This plate holds a track motor and a flipper motor in line with one axle of a tracked rover. Two a year. Positions are (x, z) in mm from the axle, x toward the rover's end, z up.

- Axle housing: 44.96 mm spigot, four M4 screws on a 56 mm circle.
- Spacer at (-108, 12): eight M4 on a 52 mm circle. All M4 screws thread into a plate behind.
- Cross tie at (-70, 198): M6.
- Track motor at (-110.6, 191.6): a 50 mm tube passes through. Its mount sits outside, with two M5 screws 12 mm beyond the motor and 33 mm to either side.
- Flipper motor at (-142.5, 140.1): mount inside, 25 mm spigot through, M5 threads 32 mm toward the axle and 22 mm to either side, and one 45 mm toward it. A 22 mm cam on that last screw pushes off a 7 mm screw head.
- Both motors move 2 mm either way along their belts. Peak belt pulls: 314 and 770 N.
- A key must reach screws behind at (-161, 100) and (-41, 100).

Two belts share this plate, so the places of three axes matter most. I laser-cut it from 6 mm 6061-T6 with its motor slots, then bore the axle's seat and drill the screw holes in one set-up, which keeps them true to each other.

The axle bore is 45 mm. The track motor's opening is 50.6 mm wide and 4 mm longer, for 2 mm of travel each way. The flipper motor gets a 25.3 mm slot for its spigot and three 5.5 mm slots for its screws, all along its own belt.

The track motor's mount has to be clamped from outside, so its two M5 threads are in the plate, with 6 mm of engagement. An M4 thread 59.5 mm from the flipper motor, toward the axle, takes the screw that the cam pushes off: 45 mm plus half of 22 + 7 mm. Two 7 mm holes let the key through. The outline is a band drawn tight round all these places, with no inside corners.

The part in CadQuery (millimetres):

```python
"""Front side plate.

Drawn flat: x is u, from the rover's middle toward its end, and y is z, up from the floor.
The axle lies at (235, 80); take that off to get the brief's positions.
"""

from math import asin, atan2, cos, hypot, pi, radians, sin
import cadquery as cq

LOWER_Z = 180
AXLE_U, AXLE_Z = 235, 80
HTD_5M = 5  # works at 270 N; the track's rated torque pulls 176 N
HTD_8M = 8  # works at 800 N; the flipper pulls 510 N rated and 770 N at its peak
# belt pitch, large wheel's teeth, small wheel's teeth, belt's teeth, angle
TRACK_DRIVE = (HTD_5M, 60, 30, 134, 120)
FLIPPER_DRIVE = (HTD_8M, 54, 22, 89, 135.5)
SIDE_PLATE_T = 6
PLATE_EDGE_U, PLATE_CORNER, PLATE_END_R, PLATE_KNEE_Z = 60, 15, 36, 120
INNER_PLATE_SCREWS, ACCESS_D = (74, 194, 234), 7
SPACER_AT, SPACER_BOLTS, SPACER_SCREWS = (127, 92), 52, 8
TIE_AT = (165, 278)
BOLT_CIRCLE = 56
SPIGOT_D = 45
TUBE_D = 50
TUBE_SLOT = TUBE_D + 0.6
TAKE_UP = 2  # either way
NOSE_WALL = 6
NOSE_EAR_R = 8
NOSE_EARS = ((12, 33), (12, -33))
SLIDE_EARS = ((-32, 22), (-45, 0), (-32, -22))
CAM_D = 22
CAM_STOP_D = 7
CAM_AT, CAM_REACH = SLIDE_EARS[1], (CAM_D + CAM_STOP_D) / 2
PINION_BORE = 25
CLEAR = {3: 3.4, 4: 4.5, 5: 5.5, 6: 6.6}


def ring(diameter, count, start=0, centre=(0, 0)):
    """The points of a bolt circle."""
    angles = [radians(start + 360 * k / count) for k in range(count)]
    return [(centre[0] + diameter / 2 * cos(a), centre[1] + diameter / 2 * sin(a)) for a in angles]


def belt_span(pitch, large, small, teeth):
    """The centre distance of a toothed belt's two wheels."""
    r1, r2 = large * pitch / (2 * pi), small * pitch / (2 * pi)
    span = pitch * teeth / 2
    for _ in range(6):
        lean = asin((r1 - r2) / span)
        run = pitch * teeth / 2 - r1 * (pi / 2 + lean) - r2 * (pi / 2 - lean)
        span = run / cos(lean)
    return span


def hull(circles):
    """The outline of a band drawn anticlockwise round circles (centre, radius)."""
    normals = []
    for (a, ra), (b, rb) in zip(circles, circles[1:] + circles[:1]):
        du, dz = b[0] - a[0], b[1] - a[1]
        normals.append(atan2(dz, du) + asin((ra - rb) / hypot(du, dz)) - pi / 2)

    def on_circle(circle, angle):
        (u, z), r = circle
        return u + r * cos(angle), z + r * sin(angle)

    band = cq.Workplane("XY").moveTo(*on_circle(circles[0], normals[-1]))
    for k, circle in enumerate(circles):
        start, end = normals[k - 1], normals[k]
        middle = start + (end - start) % (2 * pi) / 2
        band = band.threePointArc(on_circle(circle, middle), on_circle(circle, end))
        if k < len(circles) - 1:
            band = band.lineTo(*on_circle(circles[k + 1], end))
    return band.close()


def motor_at(drive):
    """The motor's axis, at the centre distance of its belt."""
    *belt, angle = drive
    return ring(2 * belt_span(*belt), 1, angle, (AXLE_U, AXLE_Z))[0]


def on_nose(drive, points):
    """The (u, z) of points that are given along and across a motor's belt."""
    (u, z), a = motor_at(drive), radians(drive[-1])
    return [(u + x * cos(a) - y * sin(a), z + x * sin(a) + y * cos(a)) for x, y in points]


AXLE = (AXLE_U, AXLE_Z)
HOUSING_SCREWS = ring(BOLT_CIRCLE, 4, 45, AXLE)
PLATE_SCREWS = HOUSING_SCREWS + ring(SPACER_BOLTS, SPACER_SCREWS, 0, SPACER_AT)
NOSE_SCREWS = on_nose(TRACK_DRIVE, NOSE_EARS)
PLATE_FOOT = [((PLATE_EDGE_U + PLATE_CORNER, PLATE_KNEE_Z), PLATE_CORNER), (SPACER_AT, PLATE_END_R), (AXLE, PLATE_END_R)]

cam_stop = on_nose(FLIPPER_DRIVE, [(CAM_AT[0] - CAM_REACH, 0)])[0]
head = on_nose(TRACK_DRIVE, [(TAKE_UP, 0)])[0]
outline = hull(PLATE_FOOT + [(TIE_AT, PLATE_CORNER), (NOSE_SCREWS[1], NOSE_EAR_R), (head, TUBE_SLOT / 2 + NOSE_WALL), ((PLATE_EDGE_U + PLATE_CORNER, TIE_AT[1]), PLATE_CORNER)])
part = outline.extrude(SIDE_PLATE_T / 2, both=True)
for drive, points, width in ((TRACK_DRIVE, [(0, 0)], TUBE_SLOT), (FLIPPER_DRIVE, [(0, 0)], PINION_BORE + 0.3), (FLIPPER_DRIVE, SLIDE_EARS, CLEAR[5])):
    part = part.pushPoints(on_nose(drive, points)).slot2D(2 * TAKE_UP + width, width, drive[-1]).cutThruAll()
for places, d in (([AXLE], SPIGOT_D), ([TIE_AT], CLEAR[6]), (PLATE_SCREWS, CLEAR[4]), (NOSE_SCREWS, 5), ([cam_stop], 4),
                  ([(u, LOWER_Z) for u in INNER_PLATE_SCREWS[:-1]], ACCESS_D)):  # a key reaches the inner plate's screws through these
    part = part.pushPoints(places).circle(d / 2).cutThruAll()

result = part
```
